Behind a small conveyor, a gearmotor stands on an outrigger, and this part is the level arm at its outer side, with its centre line 310 mm above the floor. Measured from the conveyor frame's rear face, it reaches to a leg's face at 345 mm; frame and leg both have 8.2 mm grooves with 3 mm lips, 20 mm wide inside, and a 7 mm hole through them on the arm's axis. A 40 mm cross rail butts against its inner side at 255 mm and a 40 mm post stands on its top at 125 mm, each with an M8 thread in the end that meets the arm; the rail brings up to 310 N, up or down, if the drive jams with its overload clutch seized, the post about 20 N, and five arms a year are wanted.

Four neighbours meet this arm, all with grooves or threaded ends, so a 40 x 40 mm slotted profile in 6063-T6 suits it. It is sawn to 345 mm, and an M8 thread 26 mm deep at each end takes the screws to frame and leg.

The cross rail and the post are held by screws whose heads lie in the arm's own slots. A key has to reach them from the far side, so two 7 mm holes go right through: a level one at 255 mm and an upright one at 125 mm.

At 255 mm, 310 N gives 310 x 255 x 90 / 345 = 20,600 N mm. Over the profile's 6,470 mm³ that is about 3 MPa, so the joints govern, not the bar.

CAD program (CadQuery, mm):

```python
"""Short arm, drawn on end: z runs from the frame's rear face to the leg; in place, x lies level and y upright."""

import cadquery as cq

SIDES = (-1, 1)
PROFILE, PROFILE_R, CORE_D = 40, 2, 6.8
HALF = PROFILE / 2
SLOT_W, SLOT_LIP, SLOT_INNER_W, SLOT_KNEE, SLOT_FLOOR_W, SLOT_DEPTH, SLOT_R = 8.2, 3, 20, 7.5, 9, 13, 0.5
CORE_TAP_DEPTH, ACCESS_D = 26, 7  # button screws lie in the slots and are tightened through access holes
M8 = 8
SIDE_Y = 125
FRAME_Y = SIDE_Y + HALF
SENSOR_Y, GEAR_Y = 270, 455
GEAR_HOLES_Y = 55
REAR_Y = GEAR_Y + GEAR_HOLES_Y + HALF

GEAR_RAILS_Y = [GEAR_Y + s * GEAR_HOLES_Y for s in SIDES]
LENGTH = REAR_Y - PROFILE - FRAME_Y


def mirrored(*points):
    """A closed outline that is symmetric about the y axis, from its right half."""
    return [*points, *((-x, y) for x, y in points[::-1]), points[0]]


slot_sketch = (
    cq.Sketch()
    .polygon(mirrored((SLOT_FLOOR_W / 2, HALF - SLOT_DEPTH), (SLOT_INNER_W / 2, HALF - SLOT_KNEE), (SLOT_INNER_W / 2, HALF - SLOT_LIP),
                      (SLOT_W / 2, HALF - SLOT_LIP), (SLOT_W / 2, HALF + 1)))
    .vertices("not >Y")
    .fillet(SLOT_R)
    .reset()
)
slot = cq.Workplane("XY").placeSketch(slot_sketch).extrude(LENGTH)

bar = cq.Workplane("XY").rect(PROFILE, PROFILE).extrude(LENGTH).edges("|Z").fillet(PROFILE_R)
for k in range(4):
    bar = bar.cut(slot.rotate((0, 0, 0), (0, 0, 1), 90 * k))
bar = bar.cut(cq.Workplane("XY").circle(CORE_D / 2).extrude(LENGTH))

for z in (0, LENGTH):
    bar = bar.cut(cq.Workplane("XY", origin=(0, 0, z)).circle(M8 / 2).extrude(CORE_TAP_DEPTH, both=True))
for plane, z in (("YZ", GEAR_RAILS_Y[0] - FRAME_Y), ("XZ", SENSOR_Y - FRAME_Y)):
    bar = bar.cut(cq.Workplane(plane, origin=(0, 0, z)).circle(ACCESS_D / 2).extrude(PROFILE, both=True))

result = bar
```
